A glass-cutting machine leans its panes on a wall of sheet panels. This horizontal rail carries the panels between the wall's uprights. Distances run from the tower's centreline.

- Uprights, 80 mm wide, are centred at 640, 2,640 and 4,680 mm. The next rail begins at the middle of the last one.
- The panels' back is 40 mm in front of the uprights' front.
- Panels take M5 screws from the front at 202.5, 502.5, 750, 1,350, 1,950, 2,550, 2,820, 3,420, 4,020 and 4,620 mm. A sensor bracket takes two from behind, at 3,435 and 3,525 mm.
- Tools need the first 90 mm clear.
- A tool may press with 150 N at 135 mm; the rail may give 0.5 mm there.
- Damp surroundings.
- 180 a year.

The 40 mm between panels and uprights sets the depth, so I use 40 x 40 x 5 mm square tube in S235, sawn to 4,583 mm and welded to the uprights. It starts 97 mm from the centreline, 7 mm behind the edge of the clear opening.

The worst place is the free end. From the first upright's edge at 600 mm to the load at 135 mm is a 465 mm lever. With I = 12.3 cm⁴, 150 N bends it 150 x 465³/(3 x 210,000 x 123,000) = 0.19 mm. The rest of the 0.5 mm is left for the upright's twist.

The 5 mm wall gives an M5 thread one diameter of depth, so no nuts or inserts are needed: ten threads in front and two behind. They are drilled and tapped after welding, so that heat doesn't shift them. Paint protects the outside from damp. If the end beside the tools were open, spray could run in where paint doesn't reach. So a 3 mm steel plate, 29 mm square with its corners rounded to 5 mm, is welded into that end all round before painting, flush with it. The tube is 30 mm wide inside, which leaves 0.5 mm round the plate for the weld; the model shows plate and weld in one with the tube.

The model, in build123d:

```python
"""Inner wall rail.

x = 0 is the tower's centreline. The rail is drawn to its left, so the brief's distances are negative here; the front is -y.
"""

from build123d import *

T19 = 19.05
WALL_THREAD = 5
POST = (80, 80, 5)
WALL_RAIL = (40, 40, 5)
END_PLATE = 3  # thickness; 29 mm square, welded into the free end to keep spray out
FRAMES = (6770, 4730, 2690, 690)
WALL_END = 6825
PANEL_LENGTH = 2070
SLIT = 90
PANELS = [WALL_END - PANEL_LENGTH * (k + 0.5) for k in range(3)]
PANEL_SCREWS = (-900, -300, 300, 900)
TOWER_PANEL_WIDTH = WALL_END - 3 * PANEL_LENGTH - SLIT
TOWER_PANEL, TOWER_PANEL_SCREWS = SLIT + TOWER_PANEL_WIDTH / 2, (-150, 150)
GALLOWS_X = 3480
PIPE_ARM_X = 4900
STUB_HOLES = (-45, 45)
FRONT = (0, -1, 0)
REAR = (0, 1, 0)
FROM_TOP = (Align.CENTER, Align.CENTER, Align.MAX)


def size(span):
    return span[1] - span[0]


POSTS = [d - (T19 + POST[0]) / 2 for d in FRAMES]


def aimed(points, way):
    """Places whose z points along way."""
    return [Location(Plane(p, z_dir=way)) for p in points]


def holes(points, way, d, depth):
    """Holes into the face that looks along way."""
    with Locations(*aimed(points, way)):
        Cylinder(d / 2, depth, align=FROM_TOP, mode=Mode.SUBTRACT)


def hollow(section):
    width, depth, wall = section
    with BuildSketch() as sketch:
        RectangleRounded(width, depth, 2 * wall)
        RectangleRounded(width - 2 * wall, depth - 2 * wall, wall, mode=Mode.SUBTRACT)
    return sketch.sketch


def beam(section, span):
    """A hollow section along x; its width lies along y."""
    extrude(Plane.YZ.offset(span[0]) * hollow(section), size(span))


def on_run(run, points):
    return [point for point in points if run[0] < point[0] < run[1]]


run = (-POSTS[1], -SLIT - 7)

screws = [d + x for d in PANELS for x in PANEL_SCREWS] + [TOWER_PANEL + x for x in TOWER_PANEL_SCREWS]
with BuildPart() as part:
    beam(WALL_RAIL, run)
    with BuildSketch(Plane.YZ.offset(run[1] - END_PLATE)):  # the end plate, drawn with the weld that fills the gap round it
        RectangleRounded(WALL_RAIL[0] - 2 * WALL_RAIL[2], WALL_RAIL[1] - 2 * WALL_RAIL[2], WALL_RAIL[2])
    extrude(amount=END_PLATE)
    holes(on_run(run, [(-d, -WALL_RAIL[0] / 2, 0) for d in screws]), FRONT, WALL_THREAD, 2 * WALL_RAIL[2])
    holes(on_run(run, [(x - d, WALL_RAIL[0] / 2, 0) for d in (GALLOWS_X, PIPE_ARM_X) for x in STUB_HOLES]), REAR, WALL_THREAD, 2 * WALL_RAIL[2])

result = part.part
```
